A selector shifts this slide right through three places, 15 mm apart: working, isolating, maintenance. It locks two lever hubs in the outer places and frees both in the middle.

Datum: left guide, working place; x right, z up, in mm.

- Guides: 12 across, at x 0 and 29, with heads 8.2 off the backing plate.
- Hubs: 140 across, axis z 96, 33 behind that plate, at x -19 to 7 and 19 to 45. Notches are 9 wide up to z 42. For working they open only at x -7.5 to 7 and 30.5 to 45; for maintenance, across the whole hub.
- Selector: spindle at (-2, -86), 15 across its collar. Its 8 mm pin, at radius 30, swings 30° either side of straight down.
- Index pin: 6 across, at (58, -86).
- Door bolt: M6 screws at (-13, -169) and (1, -169).

A 750 N pull on a 500 mm lever must not turn a locked hub. 400 a year.

The locked lever decides the material. It puts 750 x 0.5 = 375 N m on a hub, and a tooth about 60 mm below the axis must hold some 6 kN. I estimate 380 MPa at its root, still to be tested. Mild steel would yield, so the slide is laser-cut from 450 HB wear plate and needs no hardening afterwards.

At 8 mm thick it has 0.5 mm on each side in the notches and 0.2 mm under the guide heads. Three teeth stand on its top edge. In the middle place an 8 mm tooth lies in the 12 mm between the hubs, 2 mm clear of each.

One slot, 12.2 mm wide, runs on both guides, and its ends limit the travel to 30 mm. A short upright slot takes the selector's pin, which rises and falls 4 mm as it swings.

Between the spindle's collar and the index pin there are 49.5 mm. Less the travel, 19.5 mm remain for the stem, which is 16 mm wide. The surface is blackened.

The part in build123d (millimetres):

```python
"""Locking slide. Its teeth stand in the hubs' notches, except in the isolating position. Origin: the first guide."""

from math import acos, atan2, cos, degrees, dist, radians, sin
from build123d import *

SELECTOR_AT = (55, 1060)
SELECTOR_STEP = 30
SELECTOR_PIN_R = 30
SLIDE_STEP = SELECTOR_PIN_R * sin(radians(SELECTOR_STEP))
SLIDE_THICK = 8
SLIDE_TOP = 1175.5
TOOTH_TOP = 1188
TEETH = ((15, 21), (51, 59), (89, 97))  # x in the working position; in the isolating one they clear the hubs by 2
GUIDE_Z = 1146
GUIDE_BOLT_X = (57, 86)
GUIDE_D = 12
BOLT_Z = (966, 988)
BOLT_SCREW_X = (44, 58)


def polar(centre, radius, angle):
    return centre[0] + radius * cos(radians(angle)), centre[1] + radius * sin(radians(angle))


def heading(a, b):
    return degrees(atan2(b[1] - a[1], b[0] - a[0]))


def less(point, origin):
    return point[0] - origin[0], point[1] - origin[1]


O = (0, 0)
CUT = Mode.SUBTRACT
THROUGH = 2500


def boss(d, start, end, along="z", at=(O,), mode=Mode.ADD):
    """Cylinders along an axis; at holds the other two coordinates of each, in the order x, y, z."""
    low = min(start, end)
    planes = [{"x": Plane((low, u, v), z_dir=(1, 0, 0)), "y": Plane((u, low, v), z_dir=(0, 1, 0)), "z": Plane((u, v, low))}[along] for u, v in at]
    add([Solid.make_cylinder(d / 2, abs(end - start), plane) for plane in planes], mode=mode)


def holes(d, at=(O,), along="z", start=-THROUGH, end=THROUGH):
    boss(d, start, end, along, at, CUT)


def prism(sketch, start, end, along="z", mode=Mode.ADD):
    """Extrudes a sketch, whose two coordinates are the other two in the order x, y, z."""
    plane, way = {"x": (Plane.YZ.offset(start), (1, 0, 0)), "y": (Plane.XZ.offset(-start), (0, 1, 0)), "z": (Plane.XY.offset(start), (0, 0, 1))}[along]
    extrude(sketch.moved(plane.location), amount=end - start, dir=way, mode=mode)


def outline(points):
    """A closed outline; a third number rounds that corner."""
    area = sum(a[0] * b[1] - a[1] * b[0] for a, b in zip(points, [*points[1:], points[0]]))
    with BuildSketch() as sketch:
        Polygon(*[p[:2] for p in (points if area > 0 else points[::-1])], align=None)
        for x, y, radius in (p for p in points if len(p) > 2):
            fillet(sketch.vertices().sort_by_distance((x, y, 0))[0], radius)
    return sketch.sketch


def lever(*eyes):
    """Round eyes (centre, radius), each joined to the next by straight flanks."""
    with BuildSketch() as sketch:
        for (a, ra), (b, rb) in zip(eyes, eyes[1:]):
            way, flank = heading(a, b), degrees(acos((ra - rb) / dist(a, b)))
            with BuildLine():
                Line(polar(a, ra, way - flank), polar(b, rb, way - flank))
                ThreePointArc(polar(b, rb, way - flank), polar(b, rb, way), polar(b, rb, way + flank))
                Line(polar(b, rb, way + flank), polar(a, ra, way + flank))
                ThreePointArc(polar(a, ra, way + flank), polar(a, ra, way + 180), polar(a, ra, way - flank))
            make_face()
    return sketch.sketch


SELECTOR_PIN = polar(SELECTOR_AT, SELECTOR_PIN_R, -90 - SELECTOR_STEP)

def on(*spots):
    return [(*less(spot, (GUIDE_BOLT_X[0], GUIDE_Z)), *spot[2:]) for spot in spots]

pin_x, pin_z = SELECTOR_PIN
neck, under, foot = SELECTOR_AT[0] + 10, GUIDE_Z - 18, pin_x - 12
teeth = [corner for left, right in TEETH[::-1] for corner in ((right, SLIDE_TOP, 1), (right, TOOTH_TOP), (left, TOOTH_TOP), (left, SLIDE_TOP, 1))]
with BuildPart() as part:
    prism(outline(on((TEETH[0][0], under), (neck, under, 5), (neck, pin_z + 14, 5), (foot, pin_z + 14, 4), (foot, BOLT_Z[0], 4), (neck + 16, BOLT_Z[0], 4),
                     (neck + 16, under, 5), (TEETH[2][1], under), *teeth[1:-1])), 0, SLIDE_THICK, "y")
    prism(lever(((0.1 - 2 * SLIDE_STEP, 0), GUIDE_D / 2 + 0.1), ((GUIDE_BOLT_X[1] - GUIDE_BOLT_X[0] - 0.1, 0), GUIDE_D / 2 + 0.1)), 0, SLIDE_THICK, "y", CUT)
    prism(lever(*[(spot, 4.1) for spot in on((pin_x, pin_z + 1), (pin_x, pin_z - 5))]), 0, SLIDE_THICK, "y", CUT)
    holes(6, on(*[(x, sum(BOLT_Z) / 2) for x in BOLT_SCREW_X]), "y")

result = part.part
```
